- Mounts a 100 W servo motor, 0.52 kg and 0.96 N m peak, on the coupling housing of a robot arm.
- Housing: 52 mm square, 38 mm bore. Four M4 screws come from the motor side, at ±9 vertically and ±21 horizontally from the axis.
- Motor: flange 40 mm square and 5 thick, pilot 30 mm, four M4 x 12 screws on a 46 mm circle at 45°, shaft 25 mm long.
- Coupling: 25 mm diameter. It ends 1 mm past the housing's face and must grip the last 10 mm of the shaft.
- The module's mounting face lies 36 mm from the axis.
- 200 a year.

The coupling fixes the thickness. Its end lies 25 − 10 = 15 mm in front of the motor's face and 1 mm past the housing, so the plate is 16 mm thick. It is milled from 6061 plate.

A 30 mm bore runs right through. It seats the motor's pilot and clears the coupling by 2.5 mm all round. On the housing side a spigot of 37.96 mm, 2 mm high, slips into the 38 mm bore.

The motor's flange reaches 20 mm from the axis and would sit on the housing screws' heads at 21 mm. Those heads are therefore sunk 4.5 mm, half a millimetre below the face. The motor's threads are 9 mm deep and blind; its screws use 7 mm.

On one side the plate runs 10 mm past the housing, level with the module's mounting face.

CAD program (OpenSCAD, mm):

```openscad
// Y motor plate. The origin lies on the axis at the housing's face, and +x points to the motor.
// On the robot y is up and z is level; the module's mounting face is at z = -36.

$fn = 96;
eps = 0.01;

pitch = 0.7;
clearance = 4.5;
counterbore = 8;
drill_point = 140;
lead_in = 0.5;  // chamfer on seats and spigots
slip = 0.04;  // comes off each spigot
spigot = 2;

// 40 mm servo flange
motor_flange = 5;
motor_pilot = 30;
motor_circle = 46;
motor_bolt = 4;
motor_screw = 12;

motor_plate = 16;
heel = 10;
square = 52;
bore = 38;
ties = [9, 21];
tie_sink = 4.5;
corner = 2;
thread = motor_screw - motor_flange + 2;


// The plate's outline, with its corners chamfered.
module outline() {
    height = square + heel;
    translate([0, -heel / 2])
        hull() {
            square([square - 2 * corner, height], center = true);
            square([square, height - 2 * corner], center = true);
        }
}

// A pilot with a lead-in, a slip fit in its bore.
module spigot(bore) {
    radius = (bore - slip) / 2;
    hull() {
        translate([0, 0, -spigot])
            cylinder(r = radius - lead_in, h = spigot + eps);
        translate([0, 0, lead_in - spigot])
            cylinder(r = radius, h = spigot - lead_in + eps);
    }
}

// A bore with a lead-in at its mouth.
module seat(d, depth) {
    rotate_extrude()
        polygon([
            [0, -depth - eps],
            [d / 2, -depth - eps],
            [d / 2, -lead_in],
            [d / 2 + lead_in + eps, eps],
            [0, eps]
        ]);
}

// A blind thread, with the drill that goes first.
module tapped(size, depth) {
    core = size - pitch;
    reach = depth + 3 * pitch;
    rotate_extrude()
        polygon([
            [0, -reach - core / 2 / tan(drill_point / 2)],
            [core / 2, -reach],
            [core / 2, -depth],
            [size / 2, -depth],
            [size / 2, eps],
            [0, eps]
        ]);
}

// A counterbored through hole.
module cleared(depth, sink) {
    translate([0, 0, -depth - eps])
        cylinder(d = clearance, h = depth + 2 * eps);
    translate([0, 0, -sink])
        cylinder(d = counterbore, h = sink + eps);
}


// Drawn with the axis along z, then turned onto x.
rotate([90, 0, 90])
    difference() {
        union() {
            linear_extrude(motor_plate)
                outline();
            spigot(bore);
        }
        translate([0, 0, motor_plate]) {
            seat(motor_pilot, motor_plate + spigot);
            for (v = [-1, 1], w = [-1, 1])
                translate([v * ties[0], w * ties[1], 0])
                    cleared(motor_plate, tie_sink);
            for (a = [45, 135, 225, 315])
                rotate([0, 0, a])
                    translate([motor_circle / 2, 0, 0])
                        tapped(motor_bolt, thread);
        }
    }
```
